This plate bridges the top of a pipetting workstation's column and holds the only bearing of the ball screw that drives the press head. Positions are in mm from the screw's axis, y rearward.
- Side frames: 12 thick, tops level, centred at x ±104, with M6 threads at y 0 and 36.
- Bearing unit, set in from above: body 34 in diameter and 17 long under a flange 42 square; the flange has holes for M4 screws on a 29.7 square, and the screws project 10 below it.
- Motor stand on top: 76 wide, 60 deep, centred on the axis, with M5 threads in its feet at x ±32.5, y ±15.
- When the head presses, the screw pushes the bearing up with 1,000 N.
- The column's front sheet lies 32 in front of the axis.
- Needed: 200 a year.

The screw's full thrust lands in the middle of a span of 208 mm, so this is a beam first and a bearing seat second. I mill it from 15 mm aluminium 6061-T6 and anodise it.

The weakest section is across the bearing's bore, where 76 - 34.1 = 41.9 mm of width remain. Bending there is 500 N x 104 mm, and 52,000 / 1,571 = 33 MPa, well under the alloy's yield.

In plan it is a T. A strip 220 x 54 mm reaches both pairs of frame screws, and a tongue 76 mm wide runs 30 mm forward of the axis to carry the whole foot of the motor stand. The two inside corners have an 8 mm radius for the cutter.

The bore of 34.1 mm locates the bearing body with 0.1 mm of play. The bearing's M4 threads go right through. The stand's screws come from below, their heads sunk 5.5 mm.

CAD program (FreeCAD, mm):

```python
"""Drive plate."""

import FreeCAD as App
import Part
from FreeCAD import Vector

CLEARANCE = {3: 3.4, 4: 4.5, 5: 5.5, 6: 6.6}
COUNTERBORE = {3: 6.5, 4: 7.8, 5: 9.5, 6: 11}
FRONT_X = 98
PLATE = 12
SCREW_Y = 34
DRIVE_T = 15
DRIVE_Y = (-8, 46)
DRIVE_X = 38
DRIVE_LEG = 11
DRIVE_W = 60
BEARING_D, BEARING_HOLES = 34, 29.7  # support unit FK10


def corners(a, b, u=0, v=0):
    return [(u + i * a / 2, v + j * b / 2) for i in (-1, 1) for j in (-1, 1)]


def both(x):
    return -x, x


FRAME_X = FRONT_X + PLATE
BOLTS = {  # places of the screws, from the ball screw's axis; all are set with thread lock
    "Drive plate screw": [(x, y - SCREW_Y) for x in both(FRONT_X + PLATE / 2) for y in (SCREW_Y, 70)],
    "Drive screw": corners(2 * DRIVE_X - DRIVE_LEG, 30),
    "Bearing screw": corners(BEARING_HOLES, BEARING_HOLES),
}


def block(x, y, z):
    return Part.makeBox(x[1] - x[0], y[1] - y[0], z[1] - z[0], Vector(x[0], y[0], z[0]))


def drill(spots, d, depth):
    """Holes that open toward the underside."""
    return [Part.makeCylinder(d / 2, depth, Vector(x, y, 0)) for x, y in spots]


plate = block(both(FRAME_X), DRIVE_Y, (0, DRIVE_T))
plate = plate.fuse(block(both(DRIVE_X), both(DRIVE_W / 2), (0, DRIVE_T))).removeSplitter()

inner_corners = [Vector(x, DRIVE_Y[0], DRIVE_T / 2) for x in both(DRIVE_X)]
plate = plate.makeFillet(8, [e for e in plate.Edges
                             if any(e.CenterOfMass.isEqual(p, 0.001) for p in inner_corners)])

holes = drill([(0, 0)], BEARING_D + 0.1, DRIVE_T)
holes += drill(BOLTS["Drive plate screw"], CLEARANCE[6], DRIVE_T)
holes += drill(BOLTS["Drive screw"], CLEARANCE[5], DRIVE_T)
holes += drill(BOLTS["Drive screw"], COUNTERBORE[5], DRIVE_T - 9.5)
holes += drill(BOLTS["Bearing screw"], 4, DRIVE_T)
for hole in holes:
    plate = plate.cut(hole)

result = plate
Part.show(result)
```
